At the tail of a quadcopter, one piece holds the battery plug and both antennas. The datum is midway between two 6 mm posts, 25 mm apart, on the lower deck; the upper deck, 1.5 mm thick, is 20 mm higher, and both decks end 3.4 mm aft of the datum. The XT60 plug faces aft, 15.5 mm up: its body is 15.6 x 8.2 mm, and its 27 mm wide flange seats 16 mm aft, with screws 20.5 mm apart. Unplugging pulls it aft with 40 N. A video antenna on a 3.2 mm stem starts 7.5 mm aft and 24 mm up, and leans aft at 55 degrees to the deck. The receiver's antenna has a hub 5 mm across and 18 mm long, lying crosswise 17.7 mm aft and 2.5 mm up. The pack's two 3.5 mm leads pass over the top and must stay clear of propellers sweeping 18.9 mm from the centreline beside the posts. Nine a year, outdoors.

Metal close to the antennas would disturb them, and the shape has hollows in several directions. Sintered PA12 suits both and needs no tooling for nine.

Two sleeves with 6.2 mm bores slide over the posts. They are 19.8 mm high, so the decks trap the mount without screws. The plug's flange bears on the back face, held by tapping screws in pilots 1.7 mm wide and 7.2 mm deep. Each takes 20 N when the pack is unplugged, and the sleeves pass the pull on to the posts.

A bridge over the plug carries the video antenna in a tube 11 mm long. Its 3.5 mm bore has a notch, where a cable tie draws the stem tight. Beside the tube two open 3.6 mm channels hold the pack's leads 8 mm from the centreline, away from the propellers. The channels' centres are 24 mm up, so the leads' undersides pass 0.75 mm above the aluminium upper deck. Only 1 mm lower, they would lie 0.25 mm below its top and press on its edge, 0.6 mm ahead of the bridge, where they could chafe through and short the pack. The receiver's antenna lies in a round bed at the back, with openings for two ties. The space under the plug is hollow to save weight.

The model, in CadQuery:

```python
"""Antenna mount. Slides over the tail standoffs; holds the battery plug and both antennas.
The brief's datum is at (0, 75, 11.5) here; y runs aft and z up."""

import math
import cadquery as cq

PLATE_T = 1.5
MIDDLE_T = 2
ARM_T = 5.5
SOLE_T = 4
STANDOFF_L = 20
ARM_Z = SOLE_T
MIDDLE_Z = ARM_Z + ARM_T
DECK_Z = MIDDLE_Z + MIDDLE_T
TOP_Z = DECK_Z + STANDOFF_L
ROOF_Z = TOP_Z + PLATE_T
POST_X = 12.5
TAIL_Y = 75
PRINT_GAP = 0.2
STANDOFF_D = 6
XT60 = (15.6, 16, 8.2)  # body of the XT60 plug
XT60_FLANGE = (27, 3, 20.5)  # width, thickness, between its screws
XT60_AT = (78, 27)  # its back, its axis
SLEEVE_D = 8.6
MOUNT_H = STANDOFF_L - PRINT_GAP
MOUNT_Y = (70.6, XT60_AT[0] + XT60[1] - XT60_FLANGE[1])
MOUNT_WALL = 2.4
MOUNT_BRIDGE = (79, 86, 39)  # from y, to y, top
LEAD_CLIP = (8, 35.5, 3.6)  # x, z, bore: two open channels keep the pack's leads out of the propellers and above the upper deck's edge
PLUG_PILOT = (1.7, 7.2)  # diameter and depth, for 2.2 mm tapping screws
ANTENNA_FOOT = (82.5, 35.5)
ANTENNA_ANGLE = 55
ANTENNA_TUBE = (7, 11)
ANTENNA_STEM, ANTENNA_BORE = 3.2, 3.5
ANTENNA_TIE_AT = 7.5  # along the tube
DIPOLE_HUB = (5, 18)
DIPOLE_AT = (MOUNT_Y[1] + 1.7, DECK_Z + DIPOLE_HUB[0] / 2)
DIPOLE_TIE_X = 4.5
TIE_W, TIE_T = 2, 0.7


def polar(r, angle):
    return r * math.cos(math.radians(angle)), r * math.sin(math.radians(angle))


def pair(x, y):
    return [(-x, y), (x, y)]


def symmetric(half):
    """The whole closed outline from its half at x > 0."""
    points = half + [(-x, y) for x, y in reversed(half)]
    return points + points[:1]


TAIL_POSTS = pair(POST_X, TAIL_Y)
PLUG_SCREWS = pair(XT60_FLANGE[2] / 2, XT60_AT[1])
ANTENNA_PLANE = cq.Plane((0, *ANTENNA_FOOT), (1, 0, 0), (0, *polar(1, ANTENNA_ANGLE)))

width, (front, back), (bridge_y, bridge_end, bridge_z) = XT60_FLANGE[0], MOUNT_Y, MOUNT_BRIDGE
hollow_h = XT60_AT[1] - XT60[2] / 2 - DECK_Z - MOUNT_WALL

sleeves = cq.Workplane("XY", origin=(0, 0, DECK_Z)).pushPoints(TAIL_POSTS).circle(SLEEVE_D / 2).extrude(MOUNT_H)
mount = (
    cq.Workplane("XY", origin=(0, (front + back) / 2, DECK_Z))
    .rect(width, back - front)
    .extrude(MOUNT_H)
    .union(sleeves)
)

# the bridge over the plug
bridge_outline = (
    cq.Sketch()
    .polygon(symmetric([(width / 2, TOP_Z - 3), (width / 2, ROOF_Z + 1), (ANTENNA_TUBE[0] / 2, bridge_z)]))
    .vertices("not <Y")
    .fillet(1)
    .reset()
    .push(pair(*LEAD_CLIP[:2]))
    .circle(LEAD_CLIP[2] / 2, mode="s")
    .reset()
)
bridge = cq.Workplane("XZ", origin=(0, bridge_y, 0)).placeSketch(bridge_outline).extrude(bridge_y - bridge_end)
mount = mount.union(bridge).edges("|Z").edges(">Y").chamfer(1)

tube = cq.Workplane(ANTENNA_PLANE).circle(ANTENNA_TUBE[0] / 2).extrude(ANTENNA_TUBE[1])
# the tie draws the stem against the front of the bore, opposite the notch
bore = (
    cq.Workplane(ANTENNA_PLANE)
    .workplane(offset=-4)
    .center(0, (ANTENNA_BORE - ANTENNA_STEM) / 2)
    .circle(ANTENNA_BORE / 2)
    .extrude(ANTENNA_TUBE[1] + 8)
)
# a notch, so that the tie wraps the stem
notch = (
    cq.Workplane(ANTENNA_PLANE)
    .workplane(offset=ANTENNA_TIE_AT)
    .box(ANTENNA_TUBE[0] + 1, 4, TIE_W + 0.6, centered=(True, False, True))
)
mount = mount.union(tube).cut(bore).cut(notch)

# way out for the coaxial lead
mount = mount.cut(cq.Workplane("XY", origin=(0, bridge_y, TOP_Z + 1)).box(ANTENNA_BORE, 6, 5))

# for the plug and the dipole's ties
plug = (
    cq.Workplane("XZ", origin=(0, back, 0))
    .center(0, XT60_AT[1])
    .rect(XT60[0] + 2 * PRINT_GAP, XT60[2] + 2 * PRINT_GAP)
    .extrude(back - front)
)
ties = (
    cq.Workplane("XZ", origin=(0, back, 0))
    .pushPoints(pair(DIPOLE_TIE_X, DECK_Z + DIPOLE_HUB[0] + TIE_T))
    .rect(TIE_W + 1, 2 * TIE_T)
    .extrude(back - front)
)
mount = mount.cut(plug).cut(ties)

# hollow under the plug
mount = mount.cut(
    cq.Workplane("XY", origin=(0, front, DECK_Z)).box(
        XT60[0] + 2 * PRINT_GAP, 2 * (back - front - MOUNT_WALL), hollow_h, centered=(True, True, False)
    )
)
mount = mount.cut(
    cq.Workplane("XY", origin=(0, TAIL_Y + SLEEVE_D / 2, DECK_Z)).box(
        width - MOUNT_WALL, back - MOUNT_WALL - TAIL_Y - SLEEVE_D / 2, hollow_h, centered=(True, False, False)
    )
)

# the dipole's bed
mount = mount.cut(cq.Workplane("YZ").center(*DIPOLE_AT).circle(DIPOLE_HUB[0] / 2).extrude(width / 2, both=True))

pilots = (
    cq.Workplane("XZ", origin=(0, back, 0))
    .pushPoints(PLUG_SCREWS)
    .circle(PLUG_PILOT[0] / 2)
    .extrude(PLUG_PILOT[1])
)
standoffs = (
    cq.Workplane("XY", origin=(0, 0, DECK_Z))
    .pushPoints(TAIL_POSTS)
    .circle((STANDOFF_D + PRINT_GAP) / 2)
    .extrude(STANDOFF_L)
)
mount = mount.cut(pilots).cut(standoffs)

result = mount
```
